One hundred a year of these are needed to hold the signal plug at the rim of a positioner's base plate, in dry rooms. Taking the middle of its lower back edge as datum, the plate has M3 screws coming up 7 mm forward and 44 mm either side, 5 mm proud, a channel 58 mm wide that ends 12 mm forward and brings up three ribbons, 49 mm wide together, and a straight rim 17 mm forward. A flat panel, 100 × 23 mm, closes the front with M3 screws 88 mm apart at mid height; it carries a 78-pin plug whose flange is 66.9 × 15.4 mm and whose body reaches 8 mm back, and a hand may push or pull that plug with 100 N.

The panel gives the outline, 100 × 23 mm, so the open question is the depth. The plug takes 8 mm and the ribbons must turn from upright to forward behind it. A room 22.5 mm deep leaves them 14.5 mm, and a 3 mm back wall makes the box 25.5 mm long. It overhangs the plate's rim by 8.5 mm.

The room is 72 × 18 mm, which passes the plug's flange and leaves 14 mm of solid metal at each end. All four M3 threads sit there, two from the front and two from below. A 52 × 8 mm slot in the floor lies over the channel and lets the ribbons up.

Pushing at mid height tips the box about its back edge: 100 × 11.5 / 7 = 164 N, or 82 N for each lower screw, which is little for an M3.

It is milled from aluminium 6061-T6 and nickel plated. The room is cut from the front with 5 mm corners, so a stout cutter can reach its full depth.

The part in build123d (millimetres):

```python
"""Connector box. The middle of its lower back edge is at (0, -110, 0); forward is -Y and up is +Z."""

from build123d import *

CORE = {2: 1.6, 2.5: 2.05, 3: 2.5, 4: 3.3, 6: 5, 8: 6.8}
M3_BLIND = (6, 8)  # depth of thread and of drill
LID_SCREW = (33.5, -100)
BOX_W, BOX_H, BOX_R, BOX_BACK, BOX_FRONT = 100, 23, 2, 110, 135.5
BOX_ROOM, BOX_ROOM_DEPTH, BOX_ROOM_R = (72, 18), 22.5, 5
BOX_WINDOW, BOX_WINDOW_Y = (52, 8), -117.5
BOX_SCREW = (44, -117)
DOWN = (Align.CENTER, Align.CENTER, Align.MAX)
LID_SCREWS, BOX_SCREWS = ([(x, y), (-x, y)] for x, y in (LID_SCREW, BOX_SCREW))


def bore(d, depth):
    Cylinder(d / 2, depth, align=DOWN, mode=Mode.SUBTRACT)


def tapped(d, thread, drilled):
    bore(d, thread)
    bore(CORE[d], drilled)


front = Plane((0, -BOX_FRONT, BOX_H / 2), x_dir=(1, 0, 0), z_dir=(0, -1, 0))
with BuildPart() as box:
    with BuildSketch(front):
        RectangleRounded(BOX_W, BOX_H, BOX_R)
    extrude(amount=BOX_BACK - BOX_FRONT)
    with BuildSketch(front):
        RectangleRounded(*BOX_ROOM, BOX_ROOM_R)
    extrude(amount=-BOX_ROOM_DEPTH, mode=Mode.SUBTRACT)
    with BuildSketch():  # the data ribbons come up from the channel
        with Locations((0, BOX_WINDOW_Y)):
            SlotOverall(*BOX_WINDOW)
    extrude(amount=BOX_H / 2, mode=Mode.SUBTRACT)
    with Locations(front):
        with Locations((BOX_SCREW[0], 0), (-BOX_SCREW[0], 0)):
            tapped(3, *M3_BLIND)
    with Locations([Pos(x, y) * Rot(180, 0, 0) for x, y in BOX_SCREWS]):
        tapped(3, *M3_BLIND)

result = box.part
```
